At the outfeed end of the router, dust falls through a slotted plate into a hopper. You design the hopper's upright end wall; two are used, 110 mm apart over their outer faces. A folded belly sheet, 2 mm thick, will follow your lower edge on the inside.

Measure from the machine's centre line and the floor. The slotted plate's underside is at 910 mm, and its slots reach 538 mm to each side. The hopper's outlet is a 100 mm round port in the middle of the bottom, at 735 mm. Two 40 mm square tubes, with corners of 4.5 mm, carry the hopper and run through both walls; their centres are 400 mm to each side, at 850 mm. The load is a few kilos of chips. 400 a year.

A flat wall with so little load can be 2 mm DC01, laser cut and welded to the belly and the two tubes.

The outline is a shallow funnel. It is 1,150 mm wide at the top, so it takes in all the slots with 37 mm to spare at each end. The sides drop 45 mm straight, then slope to a flat bottom 160 mm wide, which has room for the 100 mm port and its weld.

The slope is only about 15 degrees. It has to pass under the carrying tubes and clears their holes by about 6 mm, enough for the belly's 2 mm sheet. Dust won't slide down by itself at that angle, so the suction has to draw it along.

The tube holes are 41 mm square with 4.5 mm corners. A closer hole of 40.2 mm would be too tight: ordinary 40 mm tube may measure up to 40.5 mm, 0.3 mm more than that hole. At 41 mm the wall slips on with at least 0.25 mm a side, which leaves a narrow gap to weld.

The part in build123d (millimetres):

```python
"""Hopper cheek."""

from build123d import *

X = Vector(1, 0, 0)
Y = Vector(0, 1, 0)
CUT = Mode.SUBTRACT
SHEET = 2
TABLE_Z = (890, 930)
COMB_T = 20
HOPPER_Y = 575
HOPPER_Z = (735, 865)
HOPPER_NECK = 80
COMB_Z, HOPPER_ARM_Y, HOPPER_ARM_Z = TABLE_Z[1] - COMB_T, 400, (830, 870)


def pair(half, *centres):
    return [centre + way * half for centre in centres or [0] for way in (-1, 1)]


def draw(axis, sketch, span, mode=Mode.ADD):
    """Extrudes a sketch over span along the axis; it is drawn in y and z for X, in x and z for Y, in x and y for Z."""
    plane = Plane.YZ if axis is X else Plane.XZ if axis is Y else Plane.XY
    extrude((Pos(axis * min(span)) * (plane * sketch)).faces(), max(span) - min(span), dir=axis, mode=mode)


def corner_at(sketch, point):
    return sketch.vertices().sort_by_distance((*point, 0))[0]


def outline(*corners):
    """A polygon; a third number rounds that corner."""
    with BuildSketch(mode=Mode.PRIVATE) as sketch:
        Polygon(*[corner[:2] for corner in corners], align=None)
        for corner in corners:
            if len(corner) > 2:
                fillet(corner_at(sketch, corner[:2]), corner[2])
    return sketch.sketch


def oblong(across, up, radius):
    with BuildSketch(mode=Mode.PRIVATE) as sketch:
        with Locations((sum(across) / 2, sum(up) / 2)):
            RectangleRounded(abs(across[1] - across[0]), abs(up[1] - up[0]), radius)
    return sketch.sketch


HOPPER = [(-HOPPER_Y, COMB_Z), (-HOPPER_Y, HOPPER_Z[1]), (-HOPPER_NECK, HOPPER_Z[0]), (HOPPER_NECK, HOPPER_Z[0]), (HOPPER_Y, HOPPER_Z[1]), (HOPPER_Y, COMB_Z)]

with BuildPart() as cheek:
    draw(X, outline(*HOPPER), (0, SHEET))
    for y in pair(HOPPER_ARM_Y):
        draw(X, oblong(pair(20.5, y), pair(20.5, sum(HOPPER_ARM_Z) / 2), 4.5), (0, SHEET), CUT)  # 40 tube may measure 40.5

result = cheek.part
```
